This is the last bending link of a 3 kg robot, 300 a year: it swings in a 74 mm wide fork slot that ends 93 mm behind its axis, and holds the tool-turning drive. That drive's reducer seats 65 mm in front of the axis (body Ø54 × 33, flange Ø69, eight M3 on Ø61), with a 40 mm square motor, 80 mm long and with plugs reaching 30 mm above its axis, behind it. From the middle plane, the bending reducer's Ø46 output ends 27 mm to one side, with eight M3 threads on Ø27 and a fixed Ø62 neck outside 30 mm; a 25 × 37 × 7 mm bearing lies flush at 35 mm on the other side, above a cable guide with a Ø35.5 foot at 26 mm. Two 3.5 mm cables enter through that guide, a screwed cover closes the rear, and the bending torque peaks at 37 N m. To set the joint's zero, with the link straight, a 4 mm gauge pin comes through the fork's cheek on the bearing side, 44 mm behind the axis and 24 mm below it.

Seats on three sides must be true to one another, so the body is milled from a 6061-T6 block, 119 × 82 × 70 mm, which leaves 2 mm to the fork on each side.

A pocket of 46 × 68 mm runs 86 mm in from the rear and takes the motor with its plugs. It is set 2 mm toward the bearing side, which leaves 5 mm there for the 3.5 mm cables. In front, a Ø54 bore takes the reducer.

The bending reducer's output sits in a Ø46 seat, with 6 mm of metal between it and the pocket. Its eight screws have their heads inside. They go in from the far side, through a Ø33.5 hole under the bearing, which just passes heads on a Ø27 circle. That hole also leaves the ledge for the guide's foot.

Four M3 threads at ±30 and ±36 mm hold the rear cover.

The part in CadQuery (millimetres):

```python
"""Wrist body."""

from math import radians, tan
import cadquery as cq

LEAD_IN = 0.5
EDGE_BREAK = 0.4  # on cut edges that a hand meets
THREAD = {2.5: 0.45, 3: 0.5, 4: 0.7, 5: 0.8, 6: 1, 8: 1.25, 10: 1.5, 14: 2}
TAP_DRILL = {2.5: 2.05, 3: 2.5, 4: 3.3, 5: 4.2, 6: 5, 8: 6.8, 10: 8.5, 14: 12}
CLEARANCE = {2.5: 2.9, 3: 3.4, 4: 4.5, 5: 5.5, 6: 6.6, 8: 9, 10: 11, 14: 15.5}
DRILL_POINT = tan(radians(20))
REAM_TIGHT = -0.02
REAM_LOOSE = 0.03
ZERO_HOLE = 4 + REAM_LOOSE  # an axis stands at zero when a gauge pin goes through its two zero holes


def on_x(x, way=1):
    return cq.Workplane(cq.Plane(origin=(x, 0, 0), xDir=(0, 1, 0), normal=(way, 0, 0)))


def on_y(y, way=1):
    return cq.Workplane(cq.Plane(origin=(0, y, 0), xDir=(1, 0, 0), normal=(0, way, 0)))


J5_OUTPUT_D, J5_OUTPUT_FACE, J5_OUTPUT_BOLT_CIRCLE = 46, 17, 27
J6_BODY_D, J6_BACK, J6_BOLT_CIRCLE = 54, -33, 61
J5_BEARING = (25, 37, 7)  # 6805, greased for life, with a contact seal on each side
J5_SEAT_Y = 44
J5_ZERO = [(44, 24)]  # the gauge pin's place, behind the bending axis and below it
WRIST_FRONT, WRIST_REAR, WRIST_HALF, WRIST_H, WRIST_R = -65, 54, 35, 82, 2
WRIST_POCKET, WRIST_POCKET_Y = (46, 68, 10.5), 2
GUIDE_FOOT = (35.5, 1.7)
GUIDE_Y = 26
J6_BACK_X, J5_OUTPUT_Y = WRIST_FRONT - J6_BACK, J5_SEAT_Y - J5_OUTPUT_FACE


def spin(section):
    """Revolves the half section (radius, height) about Z."""
    return cq.Workplane("XZ").polyline(section).close().revolve(360, (0, 0), (0, 1)).val()


def tapped(size, depth):
    """The cutter for a blind tapped hole."""
    r, core = size / 2, TAP_DRILL[size] / 2
    drilled = depth + 2 * THREAD[size]
    return spin([
        (0, 0), (r, 0), (r, -depth), (core, -depth),
        (core, -drilled), (0, -drilled - core * DRILL_POINT),
    ])


def reamed(d, depth):
    """The cutter for a blind reamed hole."""
    r, drilled = d / 2, depth + 1
    return spin([(0, 0), (r, 0), (r, -drilled), (0, -drilled - r * DRILL_POINT)])


def bore(steps, lead=(0,)):
    """The cutter for a stepped bore: (diameter, depth from the face) for each step. The steps in lead have a lead-in."""
    section, top = [(0, 0)], 0
    for k, (d, depth) in enumerate(steps):
        if k in lead:
            section += [(d / 2 + LEAD_IN, -top), (d / 2, -top - LEAD_IN)]
        else:
            section.append((d / 2, -top))
        section.append((d / 2, -depth))
        top = depth
    return spin(section + [(0, -top)])


def place(tool, points):
    """The cutter at each point of a workplane."""
    return points.eachpoint(lambda loc: tool.moved(loc), True)


body = (
    cq.Workplane("XZ", origin=((WRIST_REAR + WRIST_FRONT) / 2, WRIST_HALF, 0))
    .rect(WRIST_REAR - WRIST_FRONT, WRIST_H)
    .extrude(2 * WRIST_HALF)
    .edges("|Y")
    .fillet(WRIST_R)
    .faces("|Y")
    .edges()
    .chamfer(EDGE_BREAK)
)

pocket = (
    cq.Workplane("YZ", origin=(J6_BACK_X, WRIST_POCKET_Y, 0))
    .rect(WRIST_POCKET[0], WRIST_POCKET[1])
    .extrude(WRIST_REAR - J6_BACK_X)
    .edges("|X")
    .fillet(WRIST_POCKET[2])
)
body = body.cut(pocket)

j6_bore = bore([(J6_BODY_D, J6_BACK_X - WRIST_FRONT + 1)])
j5_seat = bore([(64, 5.5), (J5_OUTPUT_D, WRIST_HALF - J5_OUTPUT_Y)], (0, 1))
bearing_seat = bore([
    (J5_BEARING[1] + REAM_TIGHT, J5_BEARING[2]),
    (GUIDE_FOOT[0], WRIST_HALF - GUIDE_Y),
    (33.5, 11),
])
body = (
    body.cut(place(j6_bore, on_x(WRIST_FRONT, -1).pushPoints([(0, 0)])))
    .cut(place(j5_seat, on_y(-WRIST_HALF, -1).pushPoints([(0, 0)])))
    .cut(place(bearing_seat, on_y(WRIST_HALF).pushPoints([(0, 0)])))
)

body = (
    body.cut(place(tapped(3, 7), on_x(WRIST_FRONT, -1).polarArray(J6_BOLT_CIRCLE / 2, 22.5, 360, 8)))
    .copyWorkplane(on_y(WRIST_POCKET_Y - WRIST_POCKET[0] / 2))
    .polarArray(J5_OUTPUT_BOLT_CIRCLE / 2, 22.5, 360, 8)
    .cboreHole(CLEARANCE[3], 6, 3, 6)
    .cut(place(tapped(3, 7), on_x(WRIST_REAR).rarray(2 * 30, 2 * 36, 2, 2)))
    .cut(place(reamed(ZERO_HOLE, 4), on_y(WRIST_HALF).pushPoints(J5_ZERO)))
)

result = body
```
